A push-pull rod lifts the rear lever of a robot's upper arm, and each end of it needs an eye. Take the centre of the eye's bearing as datum.

The bearing is a spherical plain bearing, 17 bore and 35 outside. Its outer ring is 12 wide and its inner ring 20 wide, both centred on the datum. The rod is a mild steel tube, 30 outside with a 3 mm wall, whose square-cut end stands 45 mm from the datum. The joint to the tube is permanent and must keep the eye in line with it.

At the worst crank angle the rod carries 15 kN, pushing and pulling. The eye works indoors. With two per robot, we need 2,000 a year.

The shape is a ring on a short neck, with only one precise surface. Investment casting gives that nearly finished at 2,000 a year, and cast steel welds to the mild steel tube.

The ring is 50 mm outside and 20 wide, as wide as the bearing's inner ring. It is bored to 34.97 mm for a press fit. The bore stops 4 mm short of the far face, and the lip left there sets the outer ring central.

Beside the ring the neck is 20 mm square, so that it runs on from the ring's flat faces without a corner: 15,000 N / 399 mm² = 38 MPa. At its sides it flows into the ring with a radius of 6 mm, which raises the stress less than 2 times, to 76 MPa at most, low enough for a load that reverses. A round neck of 16.8 mm would carry 68 MPa and meet the ring in a sharp corner: even cast with a radius of 0.5 mm, this would raise the stress about 2.5 times, to 170 MPa, too near the fatigue limit of plain cast steel. Its top would lie only 1.6 mm below the ring's flat faces, which leaves no room for a good blend. The neck widens to a round of 30 mm at the tube, so the weld joins equal diameters. The inside corners where it widens are blunter; even 2.5 times 38 MPa is only 95 MPa there. A 23.6 mm spigot enters the 24 mm tube by 10 mm and keeps the eye in line while it is welded.

The part in CadQuery (millimetres):

```python
"""Rod eye."""

import cadquery as cq

LEAD_IN = 0.5
PRESS = 0.03
ROD_D, ROD_WALL, EYE_R, EYE_HALF, EYE_NECK, EYE_SPIGOT, EYE_BLEND = 30, 3, 25, 10, 45, 10, 6


def rod_eye_casting():
    spigot_r, end = ROD_D / 2 - ROD_WALL - 0.2, EYE_NECK + EYE_SPIGOT
    # The neck is flush with the ring's flat faces, and blends into its sides
    plate = (
        cq.Workplane("XY")
        .circle(EYE_R)
        .extrude(EYE_HALF, both=True)
        .union(cq.Workplane("XY").box(EYE_NECK - 1, 2 * EYE_HALF, 2 * EYE_HALF, centered=(False, True, True)))
        .edges("|Z and (not >X)")
        .fillet(EYE_BLEND)
        .faces("|Z")
        .edges()
        .fillet(1)
    )
    neck = (
        cq.Workplane("XY")
        .polyline([(27, 0), (27, 8.5), (EYE_NECK - 6, 11), (EYE_NECK - 2, ROD_D / 2), (EYE_NECK, ROD_D / 2), (EYE_NECK, spigot_r),
                   (end - 1, spigot_r), (end, spigot_r - 1), (end, 0)])
        .close()
        .revolve(360, (0, 0, 0), (1, 0, 0))
    )
    hole = cq.Workplane("XY").circle(15).extrude(EYE_HALF + 1, both=True)
    return plate.union(neck).cut(hole)


casting = rod_eye_casting()

r = (35 - PRESS) / 2
seat = (
    cq.Workplane("XZ")
    .polyline([(0, EYE_HALF + 0.2), (r + LEAD_IN + 0.2, EYE_HALF + 0.2), (r, EYE_HALF - LEAD_IN), (r, -6), (0, -6)])
    .close()
    .revolve(360, (0, 0, 0), (0, 1, 0))
)

result = casting.cut(seat)
```
